Guests can see the open ends of the aluminium channels under a delivery robot's trays, and crumbs and fingers get in. Each end needs a closure. The channel is 140 mm wide and 8 high, with its lower outside corners cut off by 2 mm. Its floor is 4 mm thick, and the first 10 mm from each side are taken up by a lip and a ridge. The leg stands 4.5 mm from the channel's end. A weighing tray floats 3 mm above the lips and must never be touched. No load but a wiping cloth; 12,000 a year.

At 12,000 a year a small mould in ABS makes this for little, and ABS takes glue well.

The plate follows the channel's outline, cut corners included, and is 2 mm thick. That leaves 2.5 mm to the leg. Its top ends level with the lips, so the tray keeps its 3 mm of air.

A plate glued on edge alone would be hard to place. Two tabs, 6 mm wide and 8 long, reach into the channel and lie on its floor. Each stands 0.2 mm from the ridge beside it, so together they centre the cap, and they give the glue a face to hold on.

The tabs thin slightly toward their tips, so the cap leaves a plain two-part mould. It is symmetrical and fits either end.

The part in FreeCAD (millimetres):

```python
"""Carrier cap. Shuts an end of the carrier; two tabs lie on its floor. The origin is at the carrier's end, in the middle of its width and 3 above its lips, level with the tray's underside; x points out of the carrier, z up."""

import FreeCAD as App
import Part
from FreeCAD import Vector
from math import radians, tan

X = Vector(1, 0, 0)
Y = Vector(0, 1, 0)
Z = Vector(0, 0, 1)
SIDES = (1, -1)  # both ways from a middle

SEAM = 0.2  # gap between a tab and the ridge beside it
DRAFT = tan(radians(1))
CARRIER_W = 140
CARRIER_H = 11
CARRIER_FLOOR = 4
CARRIER_LIP = 4
FLOAT_GAP = 3
CAP_T, CAP_TAB = 2, (8, 6)  # the carrier's end caps
STOP_W = 6  # ridges in the carrier: overload stops under the cells' free ends


def blade(x0, x1, t, tip, root):
    """An upright moulded rib along x: t thick at the height tip, and growing by a small draft toward the height root."""
    rim = [(x0, -1, -1), (x1, 1, -1), (x1, 1, 1), (x0, -1, 1)]
    wires = [
        polygon([(x + i * g, j * (t / 2 + g), z) for x, i, j in rim])
        for g, z in ((0, tip), (0.55 * DRAFT * abs(root - tip), root))
    ]
    return Part.makeLoft(wires, True, True)


def polygon(points):
    return Part.makePolygon([Vector(*p) for p in points + points[:1]])


DUCT_FLOOR, STOP_END = CARRIER_FLOOR - CARRIER_H, CARRIER_LIP + STOP_W
CARRIER_SIDE = [(0, -FLOAT_GAP), (0, 2 - CARRIER_H), (2, -CARRIER_H)]
CAP_OUTLINE = CARRIER_SIDE + [(CARRIER_W - y, z) for y, z in CARRIER_SIDE[::-1]]

tab = blade(-CAP_TAB[1] / 2, CAP_TAB[1] / 2, CAP_T - 0.2, -CAP_TAB[0], 0.5)
tab.Placement = App.Placement(Vector(0, 0, DUCT_FLOOR + CAP_T / 2), App.Rotation(Y, Z, X, "ZXY"))

cap = Part.Face(polygon([(0, y - CARRIER_W / 2, z) for y, z in CAP_OUTLINE])).extrude(X * CAP_T)
tab_y = (CARRIER_W - CAP_TAB[1]) / 2 - STOP_END - SEAM
cap = cap.multiFuse([tab.translated(Vector(0, side * tab_y, 0)) for side in SIDES])

result = cap.removeSplitter()
Part.show(result)
```
